Five vertical crank shafts swirl a shaker's platform, and one plate holds them all. Datum: cabinet centre, plate's upper face z = 0, y rearward.
- Bearing housings at (0, −33), (±150, 117) and (±150, −183), each centred by three M5 screws from below, on a 21.5 mm radius at 90°, 210° and 330°. The plate supports each lower bearing's 32 mm outer ring; shaft and 19 mm circlip pass through.
- M8 posts below, at x ±175, y ±80 and ±235.
- A drain sump, 77 × 51 mm at (0, −200), reaches down to z −5; its drain to the front, up to 24 mm across, to z −9.
- Motor axis at (−62, 258): a 29 mm pulley passes downwards. Two M8 screws, 40 mm to either side, clamp the motor and let it slide ±3.5 mm in y.
- A 144 mm pulley turns below the middle shaft, its top at z −13.5.
- Load: up to 22 N·m per housing, turning at 550 rpm. At least 14 kg is wanted low down.
- Room: x ±218, y ±286. The plate is lowered in from above, past the cabinet's sill, which ends at y −254, and a cable gland at x −185, which reaches in to y 280. 400 a year.

Here weight is useful, so the plate is 10 mm steel S235, laser cut, drilled in a jig and zinc plated. At 390 × 530 mm it would weigh 16.2 kg solid, and about 15 kg remain after the openings. It leaves 3.5 mm over the turning pulley.

The housing screws are countersunk from below. Their cones centre the housings, and the heads stay flush above the pulley. Each shaft has a 28 mm bore, which leaves a 2 mm ledge under the 32 mm bearing ring and passes the circlip.

The sump would sit 5 mm deep in the plate, and its drain up to 9 mm. The notch for them, 96 mm wide and 85 mm deep, is therefore open to the front. A second notch at the rear, 44 × 50 mm, passes the motor's pulley with 7.5 mm on either side. Beside it, two slots 9 mm wide and 16 mm long let the motor slide to tension the belt.

The part in build123d (millimetres):

```python
"""Base plate. Here z = 0 is its underside, 10 mm below the brief's datum."""

from math import cos, radians, sin
from build123d import *

SINKS = {4: (4.5, 9.2), 5: (5.5, 11.4), 6: (6.6, 15.6)}  # hole and countersink for ISO 10642; M6 lies 1 deeper
FEET = [(x, y) for x in (-175, 175) for y in (-235, 235)]
ANCHORS = [(x, y) for x in (-175, 175) for y in (-80, 80)]  # posts screwed to the cabinet's floor; the machine's feet screw into the other four
PLATE_T = 10
PLATE_HALF = 195
PLATE_Y = (-252, 278)
PLATE_BORE = 28
DRIVE_Y = -33
SPREAD = 150
CRANK_GRID = [(0, 0)] + [(x, y) for x in (-SPREAD, SPREAD) for y in (-SPREAD, SPREAD)]
CRANKS = [(x, y + DRIVE_Y) for x, y in CRANK_GRID]
BOLT_R = 21.5
HOUSING_BOLTS = [(BOLT_R * cos(radians(a)), BOLT_R * sin(radians(a))) for a in (90, 210, 330)]
MOTOR_AT = (-62, 258)
MOTOR_LOCKS, TENSION_SLOT = [(-40, 0), (40, 0)], (7, 9)
SUMP_SIZE = (76, 50)
UP = (0, 0, 1)
DOWN = (0, 0, -1)
STANDING = (Align.CENTER, Align.CENTER, Align.MIN)


def on(point, way=UP):
    """A place at point whose z axis points along way."""
    return Location(Plane(point, z_dir=way))


def drill(points, d, depth, way=UP):
    """Holes in the part being built, from each point along way."""
    with Locations(*[on(p, way) for p in points]):
        Cylinder(d / 2, depth, align=STANDING, mode=Mode.SUBTRACT)


def countersink(size):
    CounterSinkHole(SINKS[size][0] / 2, SINKS[size][1] / 2, counter_sink_angle=90)


def housing_bolts():
    return [(x + u, y + v) for x, y in CRANKS for u, v in HOUSING_BOLTS]


def motor_locks():
    return [(MOTOR_AT[0] + x, MOTOR_AT[1] + y) for x, y in MOTOR_LOCKS]


with BuildPart() as plate:
    with BuildSketch() as outline:
        with Locations((0, sum(PLATE_Y) / 2)):
            Rectangle(2 * PLATE_HALF, PLATE_Y[1] - PLATE_Y[0])
        with Locations((0, PLATE_Y[0])):  # room for the sump
            Rectangle(SUMP_SIZE[0] + 20, 170, mode=Mode.SUBTRACT)
        with Locations((MOTOR_AT[0], PLATE_Y[1])):  # room for the motor's pulley
            Rectangle(44, 100, mode=Mode.SUBTRACT)
        fillet(outline.vertices(), 8)
        with Locations(*motor_locks()):  # slots tension the belt
            SlotCenterToCenter(*TENSION_SLOT, rotation=90, mode=Mode.SUBTRACT)
    extrude(amount=PLATE_T)
    drill(CRANKS, PLATE_BORE, PLATE_T)
    drill(FEET + ANCHORS, 9, PLATE_T)
    with Locations(*[on((x, y, 0), DOWN) for x, y in housing_bolts()]):  # the cones centre the housings
        countersink(5)

result = plate.part
```
